- Closes the hatch through which leads are dressed in a connector elbow. The elbow is nickel-plated zinc, exposed to dust and water jets (IP65).
- Datum: the elbow's swivel axis; y runs along the barrel to the rear. The flat seat is height 0.
- Hatch: 7.2 x 17.6 mm, centred at y -6.2. Round it lies a 1 mm O-ring in a groove 0.78 mm deep, on a path of 10.2 x 20.6 mm.
- The seat is about 13.3 mm wide. It starts at a step at y -17.8, where the barrel's crown rises 2.6 mm above it, and ends in a rounded back at about y 10.5, of 10.15 mm radius centred at y 0.3.
- The step is undercut by a round pocket: 8 mm across, 0.9 mm deep, 1.0 mm high.
- One M2.5 thread at y 6.9, for a countersunk screw.
- Nothing may catch a sleeve or cable.
- 20,000 a year.

The O-ring must be pressed down all round, from 1.0 to 0.78 mm, with a single screw at one end. So the lid's front carries a round tongue, 0.94 mm high, that slips into the pocket under the step and holds that end down. The screw at y 6.9 pulls down the other.

Zinc, die-cast to size and nickel-plated, is stiff enough to bridge the two and matches the elbow. The casting needs no machining: tongue, countersink and outline all come from the mould.

The lid is 13.2 mm wide. A ridge runs along its top, 2.6 mm high at the front, flush with the barrel's crown, and 2.85 mm at the rear. There it widens to 8.4 mm, which gives the 5.6 mm screw head room to sink in, with about 1.3 mm of metal left below the countersink. The sides fall away to thin edges, and the back follows the elbow's rounding, so nothing catches.

The part in build123d (millimetres):

```python
"""Elbow lid, drawn in its place on the elbow: the flat seat is at z = 27.25, not 0."""

from functools import cache
from build123d import *

SINK_D, SINK_HOLE_D = 5.6, 2.8  # ISO 10642 M2.5
BARREL_Z = 20.0
BARREL_D = 19.7
BACK_R = 10.3
BACK_Y = 0.3
MOUTH_Y = -35.4
LID_Z = 27.25
LID_FRONT = -17.8
LID_W = 13.2
LID_EDGE = 0.25
LID_SCREW_Y = 6.9
LID_NOSE, LID_TAIL = (6.2, 2.15, 2.6), (8.4, 2.6, 2.85)  # the lid's ridge at each end: width, height at its edge and at its crown
TONGUE_D, TONGUE_DEPTH, TONGUE_T = 8.0, 0.9, 1.0
UP = (Align.CENTER, Align.CENTER, Align.MIN)
CUT = Mode.SUBTRACT


def lathe(profile, mode=Mode.ADD, plane=Plane.XZ, axis=Axis.Z):
    """Revolves a profile of (radius, height) points."""
    with BuildSketch(plane) as sketch:
        Polygon(*profile, align=None)
    revolve(sketch.sketch, axis, mode=mode)


@cache
def countersink():
    """For an ISO 10642 M2.5 whose head is flush with z = 0."""
    depth = (SINK_D - SINK_HOLE_D) / 2
    with BuildPart() as hole:
        lathe([(0, 1), (SINK_D / 2 + 0.05, 1), (SINK_D / 2, 0), (SINK_HOLE_D / 2, -depth), (SINK_HOLE_D / 2 - 0.1, -4), (0, -4)])
    return hole.part


BARREL_SECTION = Plane.XY.offset(BARREL_Z)
TONGUE_Y = LID_FRONT - TONGUE_DEPTH + TONGUE_D / 2


@cache
def elbow_back():
    """Rounds off the rear of the barrel and its lid, with draft up and down from the barrel's axis."""
    with BuildPart() as back:
        with BuildSketch(BARREL_SECTION) as plan:
            with Locations((0, BACK_Y + MOUTH_Y)):
                SlotCenterToCenter(-2 * MOUTH_Y, 2 * BACK_R, rotation=90)
        extrude(amount=BARREL_D, taper=1.2, both=True)
    return back.part


def lid_section(y, ridge):
    wide, edge, crown = ridge
    waist = ((LID_W + wide) / 4, (LID_EDGE + edge) / 2 + (0.13 if edge < 2.4 else -0.1))
    with BuildSketch(Plane((0, y, LID_Z), x_dir=(1, 0, 0), z_dir=(0, -1, 0))) as section:
        with BuildLine():
            Polyline((-LID_W / 2 + 0.05, LID_EDGE), (-LID_W / 2, 0), (LID_W / 2, 0), (LID_W / 2 - 0.05, LID_EDGE))
            ThreePointArc((-wide / 2, edge), (0, crown), (wide / 2, edge))
            for side in (1, -1):
                ThreePointArc((side * (LID_W / 2 - 0.05), LID_EDGE), (side * waist[0], waist[1]), (side * wide / 2, edge))
        make_face()
    return section.sketch


LID_SCREW_Z = LID_Z + LID_TAIL[2] - 0.15

with BuildPart() as lid:
    loft([lid_section(LID_FRONT + 0.05, LID_NOSE), lid_section(BACK_Y + BACK_R, LID_TAIL)], ruled=True)
    add(elbow_back(), mode=Mode.INTERSECT)
    with Locations((0, TONGUE_Y, LID_Z)):
        Cone(TONGUE_D / 2 - 0.08, TONGUE_D / 2 - 0.2, TONGUE_T - 0.06, align=UP)
    with Locations((0, LID_SCREW_Y, LID_SCREW_Z)):
        add(countersink(), mode=CUT)

result = lid.part
```
